In each wrist joint of a robot arm this piece joins the reducer's output to the next joint or to the tool's ring, which has the same neck, passes on 36 N m at peak and 50 N m when the brake holds, and keeps gel out. From the output's face, the reducer offers a 54 h7 rim below it, M3 threads 5 mm deep on a 44 mm circle at eight of twelve even places (every third left out), and a fast-spinning 20 mm input that stands 1 mm proud; the housing round it has a 77 mm bore for a turning seal; the next joint's neck, above, has a 70 mm bore, 9 mm deep, with six radial M3 screws at mid-depth; and a 13.5 mm wire tube passes through the centre. With three per cart, 450 are needed a year.

Everything here is concentric, so the flange is turned from aluminium 6061-T6, then drilled and tapped.

- **Centring:** a 6 mm skirt fits over the reducer's 54 mm rim. A 69.96 mm spigot, 9 mm long, enters the next neck with 0.04 mm of play.
- **Torque:** eight M3 screws clamp a 4 mm floor. At 2.5 kN each and a friction of 0.15 they hold 8 × 2,500 × 0.15 × 0.022 = 66 N m, more than the brake.
- **Seal:** a groove in the skirt leaves 1.8 mm for a 2 mm O-ring. That 10% squeeze keeps drag low; the skirt itself clears the bore by 0.3 mm.
- **Spinning input:** a 23 mm recess, 1.5 mm deep, clears its proud end by 0.5 mm.
- **Next joint:** the six radial M3 threads are blind, so nothing creeps in along them. The spigot's wall is 9.5 mm thick to give them depth. The shoulder and the 0.04 mm of play alone would let gel or cleaning fluid creep from the seam into the next neck, so the spigot is sealed at assembly. Just before the neck goes on, an unbroken 2 mm bead of neutral-cure silicone, which gives off no acid to corrode the electronics, is laid round its clean bore, 8 mm deep: past the screw holes, whose edges reach 6.2 mm, and within the spigot's 9 mm. The spigot then pushes the surplus inward, away from the threads and the turning seal. Each time the joint has been apart, the old silicone is cleaned off and a new bead laid.

The part in CadQuery (millimetres):

```python
"""Small output flange. Z runs toward the next joint; the output's face is at z = 56, since heights start at the axis of this joint's own neck."""

from math import cos, radians, sin
import cadquery as cq

SEAL_DEPTH = 1.8

# Small joint
out, mouth = 56, 77
spigot, spigot_l = 70, 9
m, radials, radial_l, flange = 3, 6, 8, 4
gear_body, gear_shaft = 54, 20
out_bolts, out_places = 44, 12
tube = 13.5

PITCH = 0.5
TAP_DRILL = 2.5
CLEAR = 3.4


def ring_of(d, count, start=0):
    return [(d / 2 * cos(radians(start + 360 * k / count)), d / 2 * sin(radians(start + 360 * k / count))) for k in range(count)]


def flange_well():
    return out_bolts / 2 + m + 0.5


def flange_profile():
    """Output flange: its spigot enters the next neck with 0.04 of play; its skirt centres it on the reducer's output, and carries the seal."""
    z, skirt, root, well, pilot = out, mouth / 2 - 0.3, mouth / 2 - SEAL_DEPTH, flange_well(), gear_body / 2 + 0.02
    rim, top = spigot / 2 - 0.02, z + spigot_l
    return [(tube / 2, z + 1.5), (gear_shaft / 2 + 1.5, z + 1.5), (gear_shaft / 2 + 1.5, z), (pilot, z),
            (pilot, z - 5.5), (pilot + 0.5, z - 6), (skirt - 0.3, z - 6), (skirt, z - 5.7),
            (skirt, z - 4.7), (root, z - 4.7), (root, z - 2), (skirt, z - 2), (skirt, z),
            (rim, z), (rim, top - 0.8), (rim - 0.8, top), (well + 1, top), (well, top - 1),
            (well, z + flange), (tube / 2 + 0.4, z + flange), (tube / 2, z + flange - 0.4)]


def output_screws():
    """Class 12.9, tightened to 4.5 kN (M4) and 2.5 kN (M3): at a friction of 0.15 the flanges hold 416 and 66 N m, more than their brakes."""
    return [at for k, at in enumerate(ring_of(out_bolts, out_places)) if k % 3]


def spigot_hole(depth):
    """A blind thread is drilled three pitches deeper."""
    plane = cq.Workplane("YZ", origin=(spigot / 2, 0, out + spigot_l / 2))
    core = plane.circle(TAP_DRILL / 2).extrude(-depth - 3 * PITCH)
    return plane.circle(m / 2).extrude(-depth).union(core)


profile = flange_profile()  # at assembly the spigot is sealed into the next neck with silicone

piece = cq.Workplane("XZ").polyline(profile).close().revolve(360, (0, 0, 0), (0, 1, 0))

screw_holes = cq.Workplane("XY", origin=(0, 0, out + flange)).pushPoints(output_screws()).circle(CLEAR / 2).extrude(-flange)
piece = piece.cut(screw_holes)

radial_hole = spigot_hole(radial_l - 2.5)
for k in range(radials):
    piece = piece.cut(radial_hole.rotate((0, 0, 0), (0, 0, 1), (k + 0.5) * 360 / radials))

result = piece
```
